Tools of up to 20 kg are bolted to the last axis of our welding robot, and users will change them often. Design the part that they bolt to.

Its front must follow ISO 9409-1-40-4-M6: 50 mm outside pilot, 25 mm centring bore, four M6 threads on a 40 mm circle, and a 6 mm dowel hole on that circle, midway between two threads. The front face lies 11 mm ahead of the reducer's output face.

At the back, the reducer offers a 66 mm hub, 4 mm proud of its 72 mm body, with eight M4 threads on a 58 mm circle. The body stands still while the hub turns. Peak torque is 73 N m. There is welding spatter and dust. 300 a year.

With 11 mm between reducer and tool face there is no room for a separate adapter, so one turned disc carries both patterns. I use 42CrMo4, because the M6 threads are only 11 mm long and are used again and again. Nickel plating keeps the pilots from rusting.

The back is a 72 mm flange, flush with the reducer's body. Its rim reaches 3 mm over the 66 mm hub with 0.04 mm of play, and so stays 1 mm off the still body. The flange is 4 mm thick under the eight M4 screws. At about 6 kN each they hold 8 × 6,000 × 0.15 × 0.029 = 209 N m by friction, against 73.

The 50 mm pilot rises 7 mm above the flange, which leaves the screw heads below the tool face. The centring bore is 6 mm deep, so a closed 5 mm floor covers the reducer.

The model, in CadQuery:

```python
"""Tool flange."""

import cadquery as cq

LEAD_IN = 0.5
CLEAR = {3: 3.4, 4: 4.5, 5: 5.5, 6: 6.6, 8: 9, 10: 11, 12: 13.5, 16: 18}
SLIP = 0.04
FLANGE_OFFSET = 105

HUB_D = 66
FLANGE_TO = 32
PILOT_LENGTH = 3
WRIST_NOSE = 62
FLANGE_OUTPUT = WRIST_NOSE + FLANGE_TO
TOOL_FACE, TOOL_DOWEL = FLANGE_OFFSET - FLANGE_OUTPUT, (0, 20)

# The flange plate, with the pilot recess that fits over the reducer's hub
plate = (
    cq.Workplane("XY", origin=(0, 0, -PILOT_LENGTH))
    .circle(36)
    .extrude(PILOT_LENGTH + 4)
    .faces("<Z")
    .workplane()
    .circle((HUB_D + SLIP) / 2)
    .cutBlind(-PILOT_LENGTH)
    .faces("<Z or >Z")
    .edges()
    .chamfer(LEAD_IN)
)

# The boss up to the tool face, with its centring recess
piece = (
    plate.faces(">Z")
    .workplane()
    .circle(25)
    .extrude(TOOL_FACE - 4)
    .faces(">Z")
    .workplane()
    .hole(2 * 12.5, 6)
    .faces(">Z")
    .edges()
    .chamfer(LEAD_IN)
)

# Output screws, tool screws and tool dowel
result = (
    piece.cut(
        cq.Workplane("XY")
        .polarArray(58 / 2, 22.5, 360, 8)
        .circle(CLEAR[4] / 2)
        .extrude(4)
    )
    .cut(
        cq.Workplane("XY")
        .polarArray(40 / 2, 45, 360, 4)
        .circle(6 / 2)
        .extrude(TOOL_FACE)
    )
    .cut(
        cq.Workplane("XY")
        .pushPoints([TOOL_DOWEL])
        .circle(6 / 2)
        .extrude(TOOL_FACE)
    )
)
```
